Both open ends of a weatherproof electronics box under a load carrier's deck need closing, 100 times a year in all. The box is a channel of 2 mm steel sheet, 480 mm wide and 110 mm high outside with 4 mm outer corners; its top edges turn inward 40 mm from each side and leave 400 mm open between them. Measured inward from the finished end face, the lid needs three M5 rivet nuts (7 mm holes) at 24 mm, one in the middle and one 120 mm to each side, and an 8 mm wide foam seal whose inner edge is at 40 mm; pads round those nuts press down with up to 500 N in all.

The end has to close the channel and also continue its top rim, so that the lid's seal finds one level path. One piece of 2 mm DC01, laser cut and folded once, does both and welds well to the channel.

The face repeats the channel's 480 x 110 mm outline with its 4 mm corners and laps the channel's end, so the weld runs round the outside. The rim is 40 mm deep, which carries the full width of the seal. It is 399 mm wide and leaves 0.5 mm at each side, a gap that weld closes.

A slot 2 mm wide and 6 mm deep at each end of the fold reaches past the 4 mm bend zone, so the sheet does not tear there. The deck's rail bears on the pads 8 mm inward from the end face, so their 500 N act 7 mm off the middle of the upright sheet and bend it far more than they compress it. Over three 32 mm pads, 96 mm in all, compression is 500 / (96 x 2) = 2.6 MPa and bending 500 x 7 / (96 x 2² / 6) = 55 MPa. Together that is about 57 MPa, well under the 140 MPa at which even soft DC01 yields.

CAD program (build123d, mm):

```python
"""Front wall. The rear wall is the same. Its outer face lies on x = 0, the rim points to -x."""

from build123d import *

BOX_W = 480
BOX_H = 110
BOX_Z = 365
BOX_T = 2
BOX_BEND_R, BOX_RIM = 2, 40
BOX_TOP = BOX_Z + BOX_H
LID_SCREW_IN = 24
END_SCREW_YS = (-120, 0, 120)
RIVET_NUT_HOLE = 7
END_RIM_W, END_RELIEF = BOX_W - 2 * BOX_RIM - 1, (2, 6)  # the end wall's rim lies between those of the channel; gaps and reliefs are welded shut


def end_face():
    """An end wall up to where the bend of its rim begins."""
    with BuildSketch() as face:
        with Locations((0, BOX_Z + BOX_H / 2)):
            RectangleRounded(BOX_W, BOX_H, BOX_BEND_R + BOX_T)
        with Locations((0, BOX_TOP)):
            Rectangle(END_RIM_W, 2 * (BOX_BEND_R + BOX_T), mode=Mode.SUBTRACT)
            with GridLocations(END_RIM_W + END_RELIEF[0], 0, 2, 1):
                Rectangle(END_RELIEF[0], 2 * END_RELIEF[1], mode=Mode.SUBTRACT)
    return face.sketch


with BuildPart() as end:
    with BuildSketch(Plane.YZ):
        add(end_face())
    extrude(amount=-BOX_T)
    with BuildSketch(Plane.XZ):
        corner = BOX_BEND_R + BOX_T
        with Locations((-corner, BOX_TOP - corner)):
            Circle(corner)
            Circle(BOX_BEND_R, mode=Mode.SUBTRACT)
            Rectangle(corner, corner, align=Align.MIN, mode=Mode.INTERSECT)
        with Locations((-corner, BOX_TOP)):
            Rectangle(BOX_RIM - corner, BOX_T, align=Align.MAX)
    extrude(amount=END_RIM_W / 2, both=True)
    with Locations(*[(-LID_SCREW_IN, y, BOX_TOP) for y in END_SCREW_YS]):
        Cylinder(RIVET_NUT_HOLE / 2, 2 * BOX_T, mode=Mode.SUBTRACT)

result = end.part
```
